Three brushed motors in a robot vacuum, two for the wheels and one for the brush roller, need the same small gear on their shafts.

Heights are from the motor's mounting face.

- Shaft: 2.3 mm, knurled, ending at 8 mm. The motor's boss, 10 mm across, rises to 2 mm.
- Mates, both of acetal, module 0.5, 20° pressure angle and profile shift -0.3: 52 teeth at 16 mm centres, from 2.3 to 5.3 mm; 36 teeth at 12 mm centres, from 2.6 to 6.1 mm.
- Worst torque: 19.5 mN m, in the roller drive. Speed up to 7,700 rpm, both ways in the wheels.
- It must go on with a plain press stroke, without a depth gauge.
- Closed gearbox.
- 300,000 a year.

Both centre distances give 12 teeth: 2 × 16 / 0.5 - 52, and 2 × 12 / 0.5 - 36. So few teeth would be undercut at 20°, and a profile shift of +0.3 prevents it; the mates' -0.3 keeps the centres standard.

Acetal moulds to this size in large numbers. The mates are acetal too, and dry acetal squeaks and wears on acetal, so the teeth must be greased at assembly. Then they run quietly, and the closed gearbox keeps the grease in. The gear reaches from 2.3 mm, just clear of the motor's boss, to 8 mm, flush with the shaft's end. A flat ram therefore stops at the right depth by itself, and the bore grips over more than 5 mm.

The bore is 2.22 mm, 0.08 under the shaft, so the knurl bites. A 0.3 mm lead-in starts it straight. Between bore and tooth roots 1.4 mm of wall remains.

The worst tooth force is 19.5 / 3 = 6.5 N. Over a face of 3.5 mm that bends a tooth with roughly 12 MPa.

The part in FreeCAD (millimetres):

```python
"""Pinion. A flat ram presses it on until it meets the shaft's end."""

import math
import FreeCAD as App
import Part
from FreeCAD import Vector

LEFT, RIGHT = -1, 1
SIDES = (LEFT, RIGHT)
WHEEL_MOTOR = (27.7, 32.6, 10, 2, 2.3, 16, 2.5)
SHAFT_L, KNURL_PRESS = 8, 0.08  # height of the shaft's end, and how far the bore is under the knurled shaft
PINION_TEETH, SHIFT, BACKLASH = 12, 0.3, 0.08
STAGE_1 = (0.5, 52)
LAYER_1 = (2.3, 5.3)


def polar(r, degrees):
    return Vector(r * math.cos(math.radians(degrees)), r * math.sin(math.radians(degrees)), 0)


def teeth(module, count, shift):
    """Involute teeth of 20 degrees, one of them centred on +x."""
    pitch, pressure = module * count / 2, math.radians(20)
    base, tip, root = pitch * math.cos(pressure), pitch + module * (0.95 + shift), pitch - module * (1.25 - shift)
    thick = module * (math.pi / 2 + 2 * shift * math.tan(pressure) - BACKLASH)

    def half(r):
        roll = math.acos(min(base / r, 1))
        return math.degrees(thick / (2 * pitch) + math.tan(pressure) - pressure - math.tan(roll) + roll)

    edges, step = [], 360 / count
    for k in range(count):
        up, down = [[polar(r, k * step + s * half(r)) for r in (root, (root + 1.5 * tip) / 2.5, tip)] for s in SIDES]
        edges += [
            Part.Arc(*up).toShape(),
            Part.LineSegment(up[2], down[2]).toShape(),
            Part.Arc(*down[::-1]).toShape(),
            Part.LineSegment(down[0], polar(root, (k + 1) * step - half(root))).toShape(),
        ]
    return Part.Face(Part.Wire(edges))


def slab(outline, z0, z1):
    """The outline at z0, extruded to z1."""
    return outline.translated(Vector(0, 0, z0)).extrude(Vector(0, 0, z1 - z0))


def pilot(z0, z1, d, lead=0.3):
    """A hole from its mouth z0, with a lead-in."""
    mouth = Vector(0, 0, z0)
    return [Part.makeCylinder(d / 2, z1 - z0, mouth), Part.makeCone(d / 2 + lead, d / 2, lead, mouth)]


shaft = WHEEL_MOTOR[4]

pinion = slab(teeth(STAGE_1[0], PINION_TEETH, SHIFT), LAYER_1[0], SHAFT_L)
for tool in pilot(LAYER_1[0], SHAFT_L, shaft - KNURL_PRESS):
    pinion = pinion.cut(tool)

result = pinion
Part.show(result)
```
